A valve stem with an 11 mm square has to turn a drive whose socket is a 14 mm double square. Design the adapter between them.

Take the foot of the stem's square as zero. The square measures 10.96 mm across flats, has its corners on Ø13.96, and is 12 mm long. It rises from a round Ø13.96 shank, whose steps can carry the adapter. The socket starts at the same level, is 13 mm deep and has 0.6 mm corner radii.

The adapter passes up to 65 Nm one way and 39 Nm the other. Fitters drop it on by hand, and must be able to turn the drive by 90° on the valve. It stays dry inside the joint. One goes into each valve, 6,000 a year.

The outline is the same over the whole height, so the part can be pressed and sintered to shape, then hardened to 40 HRC for the torque and blackened.

Outside it is a double square, 13.86 mm across flats, so it fills the socket and shares the torque among eight corners. These are rounded to 1.2 mm and clear the socket's 0.6 mm radii. Inside, the hole is 11.1 mm across flats with its corners cut on Ø14.2. That gives 0.14 mm of play on each fit, enough to assemble by hand.

The thinnest wall is (13.86 − 11.1) / 2 = 1.4 mm. At 11.5 mm high, the part rests on the stem's steps and stays 0.5 mm below the end of the square.

The part in CadQuery (millimetres):

```python
"""Reducer."""

import cadquery as cq

JOURNAL_D = 14
RUN = 0.04
SLIP = 0.14
SQUARE = 11
SQUARE_L = 12
SOCKET = 14


def squared(flats, corners, length):
    """A square whose corners are cut by a circle."""
    round_bar = cq.Workplane("XY").circle(corners / 2).extrude(length)
    return cq.Workplane("XY").rect(flats, flats).extrude(length).intersect(round_bar)


def star(flats, corner, length):
    """A double square."""
    square = (
        cq.Workplane("XY")
        .rect(flats, flats)
        .extrude(length)
        .edges("|Z")
        .fillet(corner)
    )
    return square.union(square.rotate((0, 0, 0), (0, 0, 1), 45))


length = SQUARE_L - 0.5
reducer = star(SOCKET - SLIP, 1.2, length).cut(
    squared(SQUARE - RUN + SLIP, JOURNAL_D + 0.2, length)
)

result = reducer
```
